Three groups of four M12 screws hold a robot's aluminium lower arm to a steel reducer. We need something between the screw heads and the aluminium.

- In each group, three screws lie on a 75 mm radius from the joint's axis, at −15°, 0° and 15°, and one on a 54 mm radius at 0°.
- The holes in the arm are 13.5 mm. The heads are 18 mm across.
- Each screw is tightened to about 70 kN, as friction has to carry the joint's torque.
- The aluminium may see 250 MPa at most.
- The seat is flat out to a 92 mm radius. A grease plug takes up the middle, out to 7 mm.
- It is visible from outside, in a dry workshop.
- 1,200 a year, three in each arm.

Under a bare head the pressure is 70,000 / 111 mm² = 630 MPa, far too much for the aluminium. Separate washers don't fit: the outer screws are only 19.6 mm apart, and a washer wide enough to help would overlap its neighbour.

So one plate serves all four screws. Its outline keeps 12 mm round each screw's centre, 3 mm beyond the head. That gives about 1,400 mm² of contact, and 4 x 70,000 / 1,400 = 200 MPa on average. It reaches from 42 to 87 mm from the axis, clear of the plug and inside the flat.

The plate still takes the 630 MPa on its upper face, which would dent mild steel. It is laser cut from 4.76 mm C45, hardened and tempered, and zinc plated. The 13.5 mm holes match the arm's.

The part in build123d (millimetres):

```python
"""Hub washer."""

import math
from dataclasses import dataclass, replace
from build123d import *

SHOULDER_X, SHOULDER_Z = 170, 494.6
DRILL_POINT = 140
PITCH = {3: 0.5, 4: 0.7, 5: 0.8, 6: 1, 8: 1.25, 10: 1.5, 12: 1.75, 14: 2}
TAP_DRILL = {3: 2.5, 4: 3.3, 5: 4.2, 6: 5, 8: 6.8, 10: 8.5, 12: 10.2, 14: 12}
CLEARANCE = {3: 3.4, 4: 4.5, 5: 5.5, 6: 6.6, 8: 9, 10: 11, 12: 13.5, 14: 15.5}
COUNTERBORE = {3: 6.5, 4: 8, 5: 10, 6: 11, 8: 15, 10: 18, 12: 20, 14: 24}
PLATE = 4.76


def facing(way, x=0, y=0, z=0):
    """A place whose z looks along one of the link's axes."""
    turn = {"+X": Rot(0, 90, 0), "-X": Rot(0, -90, 0), "+Y": Rot(-90, 0, 0), "-Y": Rot(90, 0, 0), "+Z": Rot(0, 0, 0), "-Z": Rot(180, 0, 0)}
    return Pos(x, y, z) * turn[way]


OVER = facing("-Z")


def polar(r, angle):
    return r * math.cos(math.radians(angle)), r * math.sin(math.radians(angle))


def circle_of(pcd, count, start=0):
    return [polar(pcd / 2, start + 360 * k / count) for k in range(count)]


@dataclass(frozen=True)
class Bolts:
    """A set of screws. place lies on the face that is tapped and looks toward the heads; grip is what they clamp."""

    d: int
    length: int
    grip: float
    points: list
    place: Location
    through: float = 0  # the wall, where the thread runs right through it
    passage: float = 0  # how far the drill goes on, under a grease plug
    kind: str = "ISO4762"
    fine: float = 0  # the pitch, where it is not the coarse one
    washer: float = 0  # under each head: a lock washer where the grip is too short to keep the preload, or a plain one on a slot
    flat: bool = False  # drilled with a flat bottom, where a point would come too near a room behind it

    def on(self, place):
        return replace(self, place=place * self.place)

    @property
    def pitch(self):
        return self.fine or PITCH[self.d]

    @property
    def core(self):
        return self.d - self.fine if self.fine else TAP_DRILL[self.d]

    @property
    def thread(self):
        return self.through or math.ceil(self.length - self.grip - self.washer + 1.6 * self.pitch)

    @property
    def drilled(self):
        return self.through or self.passage or math.ceil(self.thread + 2 * self.pitch)

    @property
    def heads(self):
        return [self.place * Pos(x, y, self.grip + self.washer) for x, y in self.points]


@dataclass(frozen=True)
class Dowels:
    """ISO 2338 pins or diamond pins, half in each of two pieces. place lies on the joint."""

    d: int
    length: int
    points: list
    place: Location
    under: float = 0.02  # the hole on this side holds the pin
    diamond: bool = False  # beside a close pilot, the pin's other half is relieved, so that it only clocks

    def on(self, place):
        return replace(self, place=place * self.place)

    @property
    def other_side(self):
        return replace(self, place=self.place * OVER, points=[(x, -y) for x, y in self.points], under=0)

    @property
    def reamed(self):
        return self.length / 2 + 1

    @property
    def drilled(self):
        return self.reamed + 2


@dataclass(frozen=True)
class Reducer:
    """A precision reducer. Its origin is the middle of the case's mounting face, and the output looks to +z."""

    name: str
    ratio: float
    case: list  # (diameter, from z, to z), from the back to the front
    output_d: float
    output_z: tuple
    bore: float
    case_bolts: Bolts
    output_bolts: Bolts
    grams: tuple  # case, output, input, bearing
    pins: tuple  # the dowels that clock its case and its output: diameter, length, radius, angle
    race: tuple  # its main bearing: into the output, into the case, width
    o_ring: float = 0  # the bore of the ring in its output face, between its centre hole and its screws; none on a sealed unit

    @property
    def case_dowel(self):
        """Pressed into the case, on the side that its screws go on to."""
        (d, length, r, angle), face = self.pins[0], self.case_bolts.place
        return Dowels(d, length, [polar(r, -angle * Plane(face).z_dir.Z)], face * OVER, diamond=True)

    @property
    def closed(self):
        """The case covers the back of the output, so a press on the output would load the main bearing."""
        return self not in CYCLOIDAL

    @property
    def output_dowel(self):
        """Pressed into the output. On a closed unit it is pressed into the link, and its head slips into an H7 hole in the output"""
        d, length, r, angle = self.pins[1]
        pin = Dowels(d, length, [polar(r, angle)], self.output_bolts.place, diamond=True)
        return replace(pin.other_side, under=pin.under) if self.closed else pin


MAIN_BEARING = (9, 4, 14)
J1_REDUCER = Reducer("hollow cycloidal reducer 100C, 36.75:1, 980 N m", 36.75, [(206, -7, 0), (245, 0, 53)], 190, (-12, 59), 67,
                     Bolts(10, 75, 53, circle_of(226, 16, 11.25), Pos()), Bolts(12, 55, 35, circle_of(150, 9, 10), Pos(0, 0, 59)), (7000, 9000, 1200, 1000),
                     ((8, 20, 113, 0), (10, 24, 75, 30)), MAIN_BEARING, 100)
HUB_CLUSTER = [polar(54, 0), polar(75, -15), polar(75, 0), polar(75, 15)]
CLUSTER_ANGLES = (90, 210, 330)
J2_REDUCER = Reducer("cycloidal reducer 110E, 127.7:1, 1078 N m", 127.7, [(208, -11, 0), (244, 0, 18), (208, 18, 58)], 182, (-14, 66), 24,
                     Bolts(10, 45, 18, circle_of(226, 12), Pos()),
                     Bolts(12, 50, 26 + PLATE, [tuple(Vector(p).rotate(Axis.Z, a))[:2] for a in CLUSTER_ANGLES for p in HUB_CLUSTER], Pos(0, 0, 66)), (5800, 9000, 600, 950),
                     ((8, 20, 113, -45), (10, 24, 70, 30)), MAIN_BEARING, 70)
TOP_CLUSTER, TOP_CLUSTER_ANGLES = [polar(48, a) for a in (-34, 0, 34)], (0, 180)
J3_REDUCER = Reducer("cycloidal reducer 40E, 121:1, 412 N m", 121, [(160, -11, 0), (190, 0, 16), (160, 16, 36)], 136, (-14, 44), 20,
                     Bolts(8, 40, 16, circle_of(175, 16, 11.25), Pos()),
                     Bolts(14, 50, 24 + PLATE, [tuple(Vector(p).rotate(Axis.Z, a))[:2] for a in TOP_CLUSTER_ANGLES for p in TOP_CLUSTER], Pos(0, 0, 44)), (3000, 4500, 300, 700),
                     ((6, 16, 87.5, 90), (10, 24, 48, 90)), MAIN_BEARING, 60)
J4_REDUCER = Reducer("hollow cycloidal reducer 10C with output seal, 27:1, 98 N m, main bearings for 686 N m of tilt and 1372 for a moment", 27,
                     [(110, -8, 0), (146, 0, 30), (112, 30, 42)], 90, (-10, 47), 34,
                     Bolts(6, 50, 37, circle_of(134, 8, 22.5), Pos()), Bolts(8, 20, 10, circle_of(66, 6, 30), Pos(0, 0, 47)), (2000, 1700, 450, 210),
                     ((5, 12, 67, 0), (6, 16, 33, 0)), (6, 4, 12), 44)
CYCLOIDAL = (J1_REDUCER, J2_REDUCER, J3_REDUCER, J4_REDUCER)
J2_PLACE = facing("-Y", SHOULDER_X, -18, SHOULDER_Z)
J2_ARM_PLACE = facing("-Y", 0, J2_PLACE.position.Y, 0)
J2_HUB_BOLTS = J2_REDUCER.output_bolts.on(J2_ARM_PLACE)
WASHER_MARGIN = 12
CUT = Mode.SUBTRACT


def wrap(circles, grow=0.0):
    """The face inside a band round circles (x, y, radius), given anticlockwise."""
    circles = [(Vector(x, y), r + grow) for x, y, r in circles]
    normals = []
    for (a, ra), (b, rb) in zip(circles, circles[1:] + circles[:1]):
        normals.append(math.degrees(math.atan2((b - a).Y, (b - a).X) - math.acos((ra - rb) / (b - a).length)))
    edges = []
    for k, (centre, r) in enumerate(circles):
        start, sweep = normals[k - 1], (normals[k] - normals[k - 1]) % 360
        edges.append(Edge.make_three_point_arc(*(centre + Vector(polar(r, start + sweep * t)) for t in (0, 0.5, 1))))
        after, r_after = circles[(k + 1) % len(circles)]
        edges.append(Edge.make_line(centre + Vector(polar(r, normals[k])), after + Vector(polar(r_after, normals[k]))))
    return Face(Wire(edges))


def disc(r, x=0, y=0):
    return Face(Wire.make_circle(r, Plane((x, y, 0))))


def polygon(points):
    return Face(Wire.make_polygon(points))


def prism(outline, place, start, end, mode=Mode.ADD):
    extrude(place * Pos(0, 0, start) * outline, end - start, dir=Plane(place).z_dir, mode=mode)


def holes(profile, place, points, mode=CUT):
    """Copies of one revolved hole."""
    cutter = Solid.revolve(Plane.XZ * polygon(profile), 360, Axis.Z)
    add([place * Pos(x, y) * cutter for x, y in points], mode=mode)


def point_of(d):
    return d / 2 / math.tan(math.radians(DRILL_POINT / 2))


def tapped(bolts):
    r, core = bolts.d / 2, bolts.core / 2
    floor = [(r, -bolts.through - 2), (0, -bolts.through - 2)] if bolts.through else [
        (r, -bolts.thread), (core, -bolts.thread), (core, -bolts.drilled), (0, -bolts.drilled - point_of(2 * core) * (not bolts.flat))]
    holes([(0, 0), (r, 0), *floor], bolts.place, bolts.points)


def cleared(bolts, sink=0, d=None):
    """Clearance holes, and a counterbore that far above the seat of each head."""
    r, wide = CLEARANCE[bolts.d] / 2, (d or COUNTERBORE[bolts.d]) / 2
    top = [(wide, bolts.grip), (wide, bolts.grip + sink)] * bool(sink)
    holes([(0, 0), (r, 0), (r, bolts.grip), *top, (0, bolts.grip + sink)], bolts.place, bolts.points)


def flat_piece(outline, thickness, cleared_for=(), tapped_for=(), windows=()):
    with BuildPart() as piece:
        prism(outline, Location(), 0, thickness)
        for window in windows:
            prism(window, Location(), 0, thickness, CUT)
        for bolts in cleared_for:
            cleared(bolts)
        for bolts in tapped_for:
            tapped(bolts)
    return piece.part


cluster = HUB_CLUSTER
margin = WASHER_MARGIN
d = J2_HUB_BOLTS.d

result = flat_piece(wrap([(x, y, margin) for x, y in cluster]), PLATE, windows=[disc(CLEARANCE[d] / 2, x, y) for x, y in cluster])
```
